This lid closes the battery bay of a hand-launched foam aeroplane and carries a second camera. Positions are y aft from the nose, z up from the belly, x from the centre, in mm.

- Seat: a flat from y 41, z 94 to y 211, z 110. End faces rise from there to y 39 and y 238 at z 135. A 3 mm chamfer of foam fills the front corner, at y 41.
- Opening in the seat: x ±38, y 62 to 190, corners 10. At x ±30 it runs on to y 220 for the battery strap.
- Outside: flush with the fuselage, half width and top 57/107 at y 45, 60/120 at y 95, 60/128 at y 155, 59/130 at y 225.
- Camera: 120 g on a plate 58 x 54, its straight rear edge at y 118, on a flat that starts at y 50, z 107.5 and rises 8° aft.
- Three magnets 8 x 3 lie flush in the seat at (0, 51.5) and (±36, 201); matching ones give 33 N in all.
- A 3 mm lifting loop stands on the centre line from y 197, z 129.6: foot 29 long, sunk 1.5; tab 14 long, 8 deep, starting 3 from the front.
- Battery leads reach z 94, between y 110 and 140.
- Upward load: 8 N of suction and 5 N from the camera.
- Opened by hand before each flight; 3,000 a year.

The lid is handled at every flight and must survive being dropped, so I mould it in expanded polypropylene. One tool half forms the deck, the other the seat and everything below it.

Thirteen newtons of lift against 33 N of magnet force needs no latch, but magnets do not locate well sideways. A rim therefore drops 5 mm into the opening, with about 0.6 mm of play at the seat and 10° of taper so that it finds its own way in. The lid's two ends have a gap of 0.4 mm.

Inside the rim I hollow the lid to 7 mm above the seat. That saves foam, leaves a rim at least 8 mm thick, and keeps at least 6 mm of foam above the hollow.

The magnet pockets are 8.1 mm across and one magnet deep, so the faces meet at the seat. The loop's slot has 0.1 mm a side for glue, and its tab pocket is 0.5 mm deeper than the tab. Ahead of the loop is a small recess 4 mm deep.

The model, in CadQuery:

```python
"""Front hatch."""

import math
import cadquery as cq

GLUE = 0.1
PLY = 3
HULL = [(0, 16, 33, 76, 3.6, 3.6), (2, 29, 28, 85, 4, 4), (7, 42, 22, 93, 4, 4), (18, 50, 14, 99, 3.8, 4), (45, 57, 4, 107, 3.2, 4),
        (95, 60, 0, 120, 2.8, 4), (155, 60, 0, 128, 2.7, 4.2), (225, 59, 0, 130, 2.5, 4.2), (325, 56, 0, 128, 2.5, 4), (425, 51, 2, 124, 2.5, 4),
        (515, 45, 7, 118, 2.5, 3.6), (595, 37, 14, 108, 2.5, 3.2), (675, 27, 26, 97, 2.4, 3), (764, 5, 46, 77, 2, 2.5)]
DECK_Y, DECK_Z, DECK_SLOPE, DECK_END = 50, 107.5, 8, 172  # the flat on the front hatch
FRONT_HATCH = [(39, 135), (41, 94), (211, 110), (238, 135)]  # its cut, seen from the side
HATCH_GAP = 0.4
ROOT_X = 70
LOOP_L = 29
LOOP_SUNK = 1.5
LOOP_TAB = (3, 17)
LOOP_TAB_DEPTH = 8
LOOP = (197, 129.6)  # y, z of the foot
DECK_RECESS = (157, 17, 11, 4)  # y, length, width, depth
FRONT_OPENING = (38, 62, 190)
MAGNET_D, MAGNET_H = 8, 3  # they hold the hatch with about 33 N
MAGNETS = [(0, 51.5), (36, 201), (-36, 201)]


def tan(degrees):
    return math.tan(math.radians(degrees))


def running_sum(values):
    totals = [0]
    for value in values:
        totals.append(totals[-1] + value)
    return totals


def ring(y, half, z0, z1, above, below, count=28):
    """A body's section at y. Fullness 2 is an ellipse, 6 nearly a box."""
    fine = []
    for k in range(721):
        c, s = -math.cos(k * math.pi / 360), math.sin(k * math.pi / 360)
        power = 2 / (above if s > 0 else below)
        fine.append(cq.Vector(half * math.copysign(abs(c) ** power, c), y, (z0 + z1 + (z1 - z0) * math.copysign(abs(round(s, 9)) ** power, s)) / 2))
    run = running_sum((b - a).Length for a, b in zip(fine, fine[1:]))
    points, i = [], 0
    for k in range(count):
        s = run[-1] * k / count
        while run[i + 1] <= s:
            i += 1
        points.append(fine[i] + (fine[i + 1] - fine[i]) * ((s - run[i]) / (run[i + 1] - run[i])))
    return cq.Wire.assembleEdges([cq.Edge.makeSpline(points, periodic=True, parameters=list(range(count + 1)))])


def faired(rows, count, growth=1.0):
    """Rows on curves that pass through the given ones without overshoot; each step is growth times the one before."""
    steps = [math.hypot(b[0] - a[0], max(abs(v - u) for u, v in zip(a[1:4], b[1:4]))) for a, b in zip(rows, rows[1:])]
    rates = [[(v - u) / h for u, v in zip(a, b)] for a, b, h in zip(rows, rows[1:], steps)]
    slopes = [rates[0], *([2 * p * q / (p + q) if p * q > 0 else 0 for p, q in zip(a, b)] for a, b in zip(rates, rates[1:])), rates[-1]]
    marks, out = running_sum(growth ** i for i in range(count - 1)), []
    for mark in marks:
        s, k = mark / marks[-1] * sum(steps), 0
        while k < len(steps) - 1 and s > steps[k]:
            s, k = s - steps[k], k + 1
        t, h = s / steps[k], steps[k]
        out.append([(1 + 2 * t) * (1 - t) ** 2 * a + t * (1 - t) ** 2 * h * p + t * t * (3 - 2 * t) * b + t * t * (t - 1) * h * q
                    for a, b, p, q in zip(rows[k], rows[k + 1], slopes[k], slopes[k + 1])])
    return out


def rounded(width, length, radius):
    return cq.Sketch().rect(width, length).vertices().fillet(radius)


def hull():
    """The whole fuselage's outside, with the deck."""
    body = cq.Workplane(obj=cq.Solid.makeLoft([ring(*row) for row in faired(HULL, 32, 1.085)]))
    end = DECK_Z + (DECK_END - DECK_Y) * tan(DECK_SLOPE)
    above_deck = (
        cq.Workplane("YZ")
        .polyline([(DECK_Y - 7, DECK_Z - 7 * tan(DECK_SLOPE)), (DECK_END, end), (DECK_END + 16, end + 8), (DECK_Y - 7, end + 8)])
        .close()
        .extrude(ROOT_X, both=True)
    )
    return body.cut(above_deck)


def seat(y):
    """The plane that the hatch lies on, with its origin at y."""
    (y0, z0), (y1, z1) = FRONT_HATCH[1:3]
    rise = (z1 - z0) / (y1 - y0)
    return cq.Plane(origin=(0, y, z0 + (y - y0) * rise), xDir=(1, 0, 0), normal=(0, -rise, 1))


def hatch_room(gap=0.0, height=30):
    """The room above the hatch's seat, less a gap at its edges."""
    (ya, za), (yb, _), (yc, _), (yd, zd) = FRONT_HATCH
    foot = [(y, seat(y).origin.z) for y in (yb + gap, yc - gap)]
    start = (ya + gap, za)
    side = (
        cq.Sketch()
        .polygon([start, *foot, (yd - gap, zd), (yd - gap, za + height), (ya + gap, za + height), start])
        .vertices("<Y")
        .chamfer(3)
    )
    return cq.Workplane("YZ").placeSketch(side).extrude(ROOT_X + 10, both=True)


def magnet_pockets():
    """One magnet deep to each side of the seat."""
    d = MAGNET_D + GLUE
    return [cq.Workplane(seat(y)).center(x, 0).circle(d / 2).extrude(MAGNET_H, both=True) for x, y in MAGNETS]


def hatch_recesses():
    """What the upper tool forms: the slot for the loop, and the small recess ahead of it."""
    slot = (
        cq.Workplane("YZ", origin=(0, *LOOP))
        .moveTo(-GLUE, -LOOP_SUNK)
        .rect(LOOP_L + 2 * GLUE, 5, centered=False)
        .extrude(PLY / 2 + GLUE, both=True)
        .moveTo(LOOP_TAB[0] - GLUE, -LOOP_TAB_DEPTH - 0.5)
        .rect(LOOP_TAB[1] - LOOP_TAB[0] + 2 * GLUE, LOOP_TAB_DEPTH + 0.5, centered=False)
        .extrude(PLY / 2 + GLUE, both=True)
    )
    y, length, width, depth = DECK_RECESS
    top = cq.Plane(origin=(0, y, DECK_Z + (y - DECK_Y) * tan(DECK_SLOPE)), xDir=(1, 0, 0), normal=(0, -tan(DECK_SLOPE), 1))
    recess = (
        cq.Workplane(top)
        .workplane(offset=-depth)
        .placeSketch(rounded(width - 1, length - 1, 1))
        .extrude(depth + 2, taper=-8)
    )
    return [slot, recess]


def hatch_plug():
    """The rim under the front hatch that finds the opening, and the hollow inside it."""
    half, y0, y1 = FRONT_OPENING
    base = seat((y0 + y1) / 2)
    plug = (
        cq.Workplane(base)
        .workplane(offset=1)
        .placeSketch(rounded(2 * (half - HATCH_GAP), y1 - y0 - 2 * HATCH_GAP, 10))
        .extrude(-6, taper=10)
    )
    hollow = (
        cq.Workplane(base)
        .workplane(offset=-6)
        .placeSketch(rounded(2 * half - 20, y1 - y0 - 24, 10))
        .extrude(13, taper=12)
    )
    return plug, hollow


def make_front_hatch():
    plug, hollow = hatch_plug()
    hatch = hull().intersect(hatch_room(HATCH_GAP)).union(plug)
    for tool in [hollow, *hatch_recesses(), *magnet_pockets()]:
        hatch = hatch.cut(tool)
    return hatch


result = make_front_hatch()
```
